A toughened touch glass, 349 x 675 mm with 39.5 mm corners, 2 mm thick and 1.2 kg, has to be held and bedded on the flat plastic ledge of a screen housing that leans back 29.5 degrees. From the glass's centre, y upward, the display's window is 298 x 529 mm with 2.5 mm corners, centred at y = 3. A camera looks through a 9 mm opening at y = 317, and its 8.5 mm nose ends 0.5 mm short of the glass. Four microphones hear through 1.2 mm holes in the glass and 2 mm ports in the ledge, both at x = ±44 and ±84 on the same line. Stray light must not reach the camera, nor sound pass from port to port. Fingers press with up to 30 N. The depth of the ledge will follow from this part; 200 are needed a year.

Screws or clips would show on the glass, and a bead of glue would creep into the microphone ports. A black foam tape with adhesive on both faces holds, beds and seals at once.

It is a single sheet with the glass's own outline, so it is placed once, by its edge. Its sides are (349 − 298)/2 = 25.5 mm wide. In all it offers about 76,000 mm² of adhesive for a glass that weighs 12 N, so the bond is hardly loaded.

I make it 1 mm thick: soft enough to even out a routed ledge under stiff glass, and thin enough that a finger doesn't feel the glass sink.

The camera's hole is 11 mm, 2 mm wider than the opening, and the foam round it blocks light from the display. The microphone holes are 4 mm over 2 mm ports, so a tape laid 1 mm off still leaves them open. The camera's hole needs such room too: the nose reaches 0.5 mm into the tape, and a 9 mm hole would leave it 0.25 mm to spare all round, so the same 1 mm would put foam 0.75 mm over it. At 11 mm it has 1.25 mm to spare. All of it is cut in one stroke with a rule die.

The model, in build123d:

```python
"""Glass tape. Black foam, adhesive on both faces: it beds the glass, and seals round the camera and the microphones' ports."""

from build123d import *

def pair(x, y):
    return [(x, y), (-x, y)]


HEAD_W = 360
HEAD_L = 686
HEAD_R = 45
GLASS_INSET = 5.5
TAPE_T = 1
TAPE_PORT_D = 4
TAPE_CAMERA_D = 11  # clears the camera's 8.5 nose by 1.25, for a tape laid 1 off
GLASS = (HEAD_W - 2 * GLASS_INSET, HEAD_L - 2 * GLASS_INSET, HEAD_R - GLASS_INSET)
SCREEN_Y, WINDOW_W, WINDOW_L, WINDOW_R = 3, 298, 529, 2.5  # the window's corners are round
CAMERA_Y = 317
MICROPHONES = pair(64, CAMERA_Y)
CAPSULES = pair(20, 0)
MICROPHONE_PORTS = [(x + dx, y) for x, y in MICROPHONES for dx, _ in CAPSULES]

with BuildPart() as tape:
    with BuildSketch():
        RectangleRounded(*GLASS)
        with Locations((0, SCREEN_Y)):
            RectangleRounded(WINDOW_W, WINDOW_L, WINDOW_R, mode=Mode.SUBTRACT)
        with Locations((0, CAMERA_Y)):
            Circle(TAPE_CAMERA_D / 2, mode=Mode.SUBTRACT)
        with Locations(MICROPHONE_PORTS):
            Circle(TAPE_PORT_D / 2, mode=Mode.SUBTRACT)
    extrude(amount=TAPE_T)

result = tape.part
```
